- Fixed plate in a lamp's shoulder, between a housing behind and the arm's drum in front, faces 6 mm apart.
- Datum: pivot axis (M5 screw) and mid-plane; angles from level, upward, seen from the front.
- Anchors a link: an eye 3 mm thick for a 3 mm rivet, radius 35 at 25°, near face 4.6 mm behind mid-plane, pulling up to 600 N.
- Housing: notches at 90° and 270°, open inward, flanks from radius 12.5 to 14, 32° wide, 3.5 deep, for 12 N m.
- A Ø23 spring coil, with the housing's Ø14.5 arbor inside it, reaches 2.7 mm into the rear. Its 3 mm leg passes forward at radius 10.5 and swings from 236° to 336°.
- The drum's hollow, radius 4 to 11.5 and 7 deep, has a 36° block that swings with the leg; stop it there against 7 N m.
- A friction ring, 24 × 28 × 0.5, needs centring in front.
- A Ø3.6 lead sleeve passes at radius 5.2, 90°.
- 50,000 a year.

So many steps on two faces call for a casting: zinc, die cast with its parting round the middle, then painted.

- The plate is 5 mm thick. A front land of Ø23.6 centres the ring; a rear land meets the housing.
- Two dogs, 3 mm high, key it to the notches. At 12 N m each takes about 455 N on 9 mm², or 51 MPa.
- Two front pegs, 4 mm high and 35° wide, stop the drum's block. One takes 900 N on 32 mm², or 28 MPa.
- A rear recess, Ø24.6 and 3 mm deep, takes the coil and the arbor. A slot of 132° lets the leg swing its 100° with room at both ends, and the pegs stand just outside it.
- A tapered ear carries the rivet. A 2 mm boss on its back brings the link's eye clear of the plate.
- The lead hole is 3.4 mm, so it grips the sleeve.

The part in FreeCAD (millimetres):

```python
"""Shoulder lug."""

import FreeCAD as App
import Part
from FreeCAD import Vector
from math import asin, atan2, cos, degrees, hypot, radians, sin, tan

CORE_DRAFT = 2
LOWER_ANGLE = 58
SHOULDER_RANGE = (-2, 98)
LINK_OFFSET, LINK_ANGLE = 35, 25
DRUM_R = 14
CAVITY_R, BOSS_R = 11.5, 4
BLOCK_ANGLE, PEG_ANGLE, PEG_H, PEG_PLAY = 36, 35, 4, 0.4
PLATE_T = 6
RING_T = 0.5
RING_R = 12
LUG_T = PLATE_T - 2 * RING_T
LAND_R = RING_R - 0.2
DOG_R = 12.5
DOG_ANGLE = 30
DOG_H = 3
SHOULDER_PASS = (5.2, 90)
PIVOT_HOLE = 5.2
LUG_R = 4.6
LUG_HOLE = 3.1
COIL_R = 9.8
COIL_SEAT_R = 12.3
ARBOR_SLEEVE_D = 3.6
LINK_BOSS = 2


def polar(r, angle, center=(0, 0)):
    return center[0] + r * cos(radians(angle)), center[1] + r * sin(radians(angle))


LINK_EAR = polar(LINK_OFFSET, LINK_ANGLE)


def sector(z, inner, outer, start, angle, grow=0):
    """A ring sector at height z, with all its sides moved out by grow."""
    inner, outer = inner - grow, outer + grow
    middle = start + angle / 2
    half_in = angle / 2 + degrees(asin(grow / inner))
    half_out = angle / 2 + degrees(asin(grow / outer))
    a = Vector(*polar(inner, middle - half_in), z)
    b = Vector(*polar(outer, middle - half_out), z)
    c = Vector(*polar(outer, middle + half_out), z)
    d = Vector(*polar(inner, middle + half_in), z)
    return Part.Wire([
        Part.LineSegment(a, b).toShape(),
        Part.Arc(b, Vector(*polar(outer, middle), z), c).toShape(),
        Part.LineSegment(c, d).toShape(),
        Part.Arc(d, Vector(*polar(inner, middle), z), a).toShape(),
    ])


def lug(z, root, root_r, tip, grow=0):
    """A tapered ear with a round end."""
    length, angle = hypot(tip[0] - root[0], tip[1] - root[1]), degrees(atan2(tip[1] - root[1], tip[0] - root[0]))
    flank = 90 - degrees(asin((root_r - LUG_R) / length))
    tip_r, root_r = LUG_R + grow, root_r + grow
    a = Vector(*polar(tip_r, angle - flank, tip), z)
    b = Vector(*polar(tip_r, angle + flank, tip), z)
    c = Vector(*polar(root_r, angle + flank, root), z)
    d = Vector(*polar(root_r, angle - flank, root), z)
    return Part.Wire([
        Part.Arc(a, Vector(*polar(tip_r, angle, tip), z), b).toShape(),
        Part.LineSegment(b, c).toShape(),
        Part.Arc(c, Vector(*polar(root_r, angle + 180, root), z), d).toShape(),
        Part.LineSegment(d, a).toShape(),
    ])


# The plate between the housing and the drum; +z is toward the front.
plate_draft = LUG_T / 2 * tan(radians(1))
outline = ((4.5, 9.3), 6.7, LINK_EAR)
ear = Part.makeLoft([lug(0, *outline), lug(LUG_T / 2, *outline, grow=-plate_draft)], True)
half = Part.makeCone(DRUM_R, DRUM_R - plate_draft, LUG_T / 2).fuse(ear)
plate = half.fuse(half.mirror(Vector(0, 0, 0), Vector(0, 0, 1))).removeSplitter()

# Its lands rise to PLATE_T, the pegs and dogs beyond
land_h = (PLATE_T - LUG_T) / 2
land_draft = land_h * tan(radians(CORE_DRAFT))
rear, down = Vector(0, 0, -LUG_T / 2), Vector(0, 0, -1)
plate = plate.fuse(Part.makeCone(LAND_R, LAND_R - land_draft, land_h, Vector(0, 0, LUG_T / 2)))
plate = plate.fuse(Part.makeCone(DRUM_R - 0.1, DRUM_R - 0.1 - land_draft, land_h, rear, down))

# Two pegs that a drum's block meets at the ends of its travel
block = LOWER_ANGLE + 180
peg_draft = (land_h + PEG_H) * tan(radians(CORE_DRAFT))
for start in (block + SHOULDER_RANGE[0] - BLOCK_ANGLE / 2 - PEG_ANGLE, block + SHOULDER_RANGE[1] + BLOCK_ANGLE / 2):
    outline = (BOSS_R + PEG_PLAY, CAVITY_R - PEG_PLAY, start, PEG_ANGLE)
    root = sector(LUG_T / 2, *outline)
    tip = sector(PLATE_T / 2 + PEG_H, *outline, grow=-peg_draft)
    plate = plate.fuse(Part.makeLoft([root, tip], True))

dog_draft = (land_h + DOG_H) * tan(radians(CORE_DRAFT))
for middle in (90, 270):
    outline = (DOG_R, DRUM_R - 0.2, middle - DOG_ANGLE / 2, DOG_ANGLE)
    tip = sector(-PLATE_T / 2 - DOG_H, *outline, grow=-dog_draft)
    root = sector(-LUG_T / 2, *outline)
    plate = plate.fuse(Part.makeLoft([tip, root], True))

plate = plate.fuse(Part.makeCone(LUG_R - 0.6, LUG_R - 0.9, LINK_BOSS, Vector(*LINK_EAR, -LUG_T / 2), down))

for diameter, center in (
    (PIVOT_HOLE, (0, 0)),
    (ARBOR_SLEEVE_D - 0.2, polar(*SHOULDER_PASS)),
    (LUG_HOLE, LINK_EAR),
):
    plate = plate.cut(Part.makeCylinder(diameter / 2, 4 * PLATE_T, Vector(*center, -2 * PLATE_T)))

plate = plate.cut(Part.makeCone(COIL_SEAT_R + 0.1, COIL_SEAT_R, PLATE_T / 2, Vector(0, 0, -PLATE_T / 2)))

# the spring's leg swings in this slot
outline = (
    COIL_R - 2,
    COIL_SEAT_R - 0.1,
    LOWER_ANGLE + 180 + SHOULDER_RANGE[0] - 16,
    SHOULDER_RANGE[1] - SHOULDER_RANGE[0] + 32,
)
slot_bottom = sector(0, *outline)
slot_top = sector(PLATE_T / 2, *outline, grow=PLATE_T / 2 * tan(radians(1)))
plate = plate.cut(Part.makeLoft([slot_bottom, slot_top], True))

result = plate.removeSplitter()
Part.show(result)
```
